- Job: gives a profile rail a straight, true seat on a welded machine bed. Two rails guide a gantry.
- Below: the top of a steel box beam, 100 mm wide with 10 mm corner radii and a 5 mm wall, to which the part is fixed for good.
- Above: a rail 23 mm wide and 1,180 mm long, its foot 21 mm above the beam. M6 x 25 screws at 60 mm pitch, the first 20 mm from the end, reach 12 mm below the rail's foot.
- Carriages 48 mm wide run on the rail, their undersides 5.5 mm above its foot.
- Load: about 1.5 kN down and 500 N sideways per carriage. The rail must not creep sideways, and must be straight without being measured in at assembly.
- Welding distorts the bed by more than a rail tolerates.
- 240 a year.

The rail's seat can only be true if it is machined after the welding. So this is a sawn S235 flat bar, 1,180 x 40 mm, welded to the beam; its seat, edge and threads are cut once the bed has been welded and stress relieved.

Along one side the milling leaves a ridge 8.5 mm wide and 4 mm high. The rail is pushed against it, which sets its straightness and takes the side load in that direction. At 4 mm it stays 1.5 mm below the passing carriages.

The 20 M6 threads are 14 mm deep for 12 mm of screw. With tap run-out and drill point the holes end about 18 mm down. In a 21 mm seat they stay closed, and the beam's 5 mm wall isn't touched. The 40 mm width leaves flat beam on both sides for the weld.

The model, in FreeCAD:

```python
"""Y rail pad."""

from math import radians, tan
import FreeCAD as App
import Part
from FreeCAD import Vector

PITCH = {3: 0.5, 4: 0.7, 5: 0.8, 6: 1, 8: 1.25, 10: 1.5, 12: 1.75}
DRILL_POINT = 140
GUIDE_25 = dict(rail_w=23, rail_h=22, sunk=9, screw=6, w=48, h=40, gap=5.5, steel=58, cap=13, holes=(35, 35), thread=8)
RAIL_PITCH = 60
RAIL_END = 20
RAIL_EDGE_H = 4
Y_RAIL_L = 1180
Y_PAD_W = 40
Y_PAD_T = 21


def span(size, middle=0):
    return middle - size / 2, middle + size / 2


def block(xs, ys, zs):
    """A box between the given limits."""
    return Part.makeBox(xs[1] - xs[0], ys[1] - ys[0], zs[1] - zs[0], Vector(xs[0], ys[0], zs[0]))


def turned(profile):
    """A profile of (radius, z), revolved about z."""
    points = [Vector(r, 0, z) for r, z in profile]
    face = Part.Face(Part.makePolygon(points + points[:1]))
    return face.revolve(Vector(0, 0, 0), Vector(0, 0, 1), 360)


def blind(points, d, depth, pilot, beyond):
    """Blind holes with the drill's run-out and point under them."""
    tip = pilot / 2 / tan(radians(DRILL_POINT / 2))
    tool = turned([(0, 0), (d / 2, 0), (d / 2, -depth), (pilot / 2, -depth), (pilot / 2, -depth - beyond), (0, -depth - beyond - tip)])
    return [tool.translated(Vector(*p)) for p in points]


def tapped(points, m, depth):
    return blind(points, m, depth, m - PITCH[m], 3 * PITCH[m])


def rail_holes(length):
    return [RAIL_END - length / 2 + RAIL_PITCH * k for k in range(int(length - 2 * RAIL_END) // RAIL_PITCH + 1)]


pad = block(span(Y_RAIL_L), span(Y_PAD_W), (0, Y_PAD_T))
edge = block(span(Y_RAIL_L), (-Y_PAD_W / 2, -GUIDE_25["rail_w"] / 2), (Y_PAD_T, Y_PAD_T + RAIL_EDGE_H))
p = pad.fuse(edge).removeSplitter()
p = p.cut(tapped([(x, 0, Y_PAD_T) for x in rail_holes(Y_RAIL_L)], 6, 14))

result = p
Part.show(result)
```
